This cover closes the left side of a warehouse robot between its lower covers, whose tops fall outward from z = 259 mm to 257 at the rear, and a trim flange at z = 351 with M4 screws at (−60, −233), (100, −233) and (234, −140); 1,000 a year. The datum is the robot's centre on the floor, front toward −x and left toward −y. The right-hand cover meets it at y = 0 behind a laser scanner whose body fills x = −266 to −186 and y = ±40, with two 5 mm cables leaving side by side at z = 341; at the rear it ends beside a housing whose flank is at y = −80. From (−226, 0) the scanner must see 110° to each side of straight ahead, the outside must take 50 mm reflective tape, and the trim leaves room to y = −250 and x = 278, with corners of 266 mm radius about x = ±28.

The scanner's view shapes the front. From beside the scanner the wall runs back in a straight wedge to the flank, and its nearest corner stays about 6 mm outside the 110° line. A 40 mm radius blends the wedge into the side.

The rest follows the trim's outline 3 to 4 mm inside it, as an ABS wall of 3 to 3.6 mm, moulded along z. The outside leans by only 0.7°, so the tape lies smoothly on it; the inside leans by 1.1° to release from the core. The two end faces, at y = −0.3 and y = −81 at the foot, would drag in the mould over up to 91 mm if they stood upright. So each leans 0.7° away from its neighbour toward the top: 0.9 mm up to the cables' notch at the front, where the scanner hides the gap, and 1.1 mm over the full height at the rear.

At the top, a 3 mm flange turns inward and takes the three screws from below, out of sight inside the cover. Its holes are 5.5 mm, to allow for shrinkage over a long moulding. The lower edge is open and stops 1 to 3 mm above the lower covers, and the rear end leaves 1 to 2 mm to the housing. Behind the scanner, a notch from z = 334 up forms half of the cables' way.

CAD program (CadQuery, mm):

```python
"""Left upper cover."""

import math
import cadquery as cq

ARC_X, ARC_R = 28, 270
HALF_W, HALF_L = 254, 282
SEAM = 120
WALL = 3
DRAFT = 0.7
ROOT = WALL / 2  # radius of the mouldings' inside corners
SHUT_OFF = 4  # lean of the edges at which a mould's halves shut on each other
TOWER_Y = 80
UPPER_Z, UPPER_INSET = (260, 351), 6.5
UPPER_CORE_DRAFT, CABLE_NOTCH = 1.1, (14, 334)  # the notch passes the scanner's cables: its width and its floor
WEDGE = [(-182, 0.3), (-182, 43), (-203, 46), (-85, HALF_W - UPPER_INSET)]
WEDGE_BLEND = 40
REAR_RIM_SCREWS = [(-60, 233), (100, 233), (234, 140)]
RIM_HOLE = 5.5  # for M4, with room for the shrinkage of a long moulding


def raised(points, start, end, draft):
    """A polygon drawn out along z; it narrows toward the end."""
    foot = cq.Wire.makePolygon([cq.Vector(x, y, 0) for x, y in points], close=True)
    rim = foot.offset2D(-(end - start) * math.tan(math.radians(draft)), "intersection")[0]
    return cq.Solid.makeLoft(
        [foot.moved(cq.Location((0, 0, start))), rim.moved(cq.Location((0, 0, end)))], True
    )


def plan():
    """The outline of both upper covers, cut back in a wedge to the scanner."""
    (notch_x, notch_y), (tip_x, tip_y), (back_x, back_y) = WEDGE[1:]
    r, half_l, half_w = ARC_R - UPPER_INSET, HALF_L - UPPER_INSET, HALF_W - UPPER_INSET
    arc_x = ARC_X + math.sqrt(r**2 - half_w**2)
    arc_y = math.sqrt(r**2 - (half_l - ARC_X) ** 2)
    mid_x, mid_y = ARC_X + r * math.sqrt(0.5), r * math.sqrt(0.5)
    wire = (
        cq.Workplane("XY")
        .moveTo(notch_x, notch_y)
        .lineTo(notch_x, -notch_y)
        .lineTo(tip_x, -tip_y)
        .lineTo(back_x, -back_y)
        .lineTo(arc_x, -half_w)
        .threePointArc((mid_x, -mid_y), (half_l, -arc_y))
        .lineTo(half_l, arc_y)
        .threePointArc((mid_x, mid_y), (arc_x, half_w))
        .lineTo(back_x, back_y)
        .lineTo(tip_x, tip_y)
        .close()
        .val()
    )
    face = cq.Face.makeFromWires(wire)
    corners = [v for v in face.Vertices() if abs(v.X - back_x) < 0.1]
    return face.fillet2D(WEDGE_BLEND, corners).outerWire()


def upper_body(inset, low, high, draft=DRAFT):
    """Both upper covers as one solid, leaning in toward the top."""
    outline = plan()
    rims = [
        outline.offset2D(
            -inset - (z - UPPER_Z[0]) * math.tan(math.radians(draft)) - 0.01, "intersection"
        )[0].moved(cq.Location((0, 0, z)))
        for z in (low, high)
    ]
    return cq.Workplane(obj=cq.Solid.makeLoft(rims, True))


def upright(x, y):
    """Selects the upright edges nearest to a corner of the wedge and to its mirror image."""
    middle = sum(UPPER_Z) / 2
    return cq.selectors.NearestToPointSelector((x, y, middle)) + cq.selectors.NearestToPointSelector(
        (x, -y, middle)
    )


low, high = UPPER_Z
body = upper_body(0, low, high).edges(upright(*WEDGE[1])).fillet(ROOT)
room = (
    upper_body(WALL, low - 1, high - WALL, draft=UPPER_CORE_DRAFT)
    .edges(upright(*WEDGE[2]))
    .fillet(ROOT + 0.5)
    .faces(">Z")
    .edges()
    .fillet(ROOT)
)

inner = [
    (WEDGE[0][0] + 12, 0),
    (WEDGE[0][0] + 12, -60),
    (-72, -222),
    (110, -222),
    (185, -175),
    (235, -110),
    (245, 0),
]
opening = raised(inner, high - WALL - 1, high + 1, -2)

# the end faces lean away from their neighbours toward the top
end = TOWER_Y + 1
left = raised(
    [
        (-ARC_R, -WEDGE[0][1]),
        (-ARC_R, -ARC_R),
        (HALF_L, -ARC_R),
        (HALF_L, -end),
        (SEAM, -end),
        (0, -WEDGE[0][1]),
    ],
    low - 1,
    high + 1,
    DRAFT,
)

wide, floor = CABLE_NOTCH
notch_x = WEDGE[0][0] - 1
cable_notch = raised(
    [
        (notch_x, -wide / 2),
        (notch_x + wide, -wide / 2),
        (notch_x + wide, wide / 2),
        (notch_x, wide / 2),
    ],
    floor,
    high + 1,
    -SHUT_OFF,
)

screw_holes = (
    cq.Workplane("XY", origin=(0, 0, high - WALL))
    .pushPoints([(x, -y) for x, y in REAR_RIM_SCREWS])
    .circle(RIM_HOLE / 2)
    .extrude(WALL)
)

result = body.cut(room).cut(opening).intersect(left).cut(cable_notch).cut(screw_holes)
```
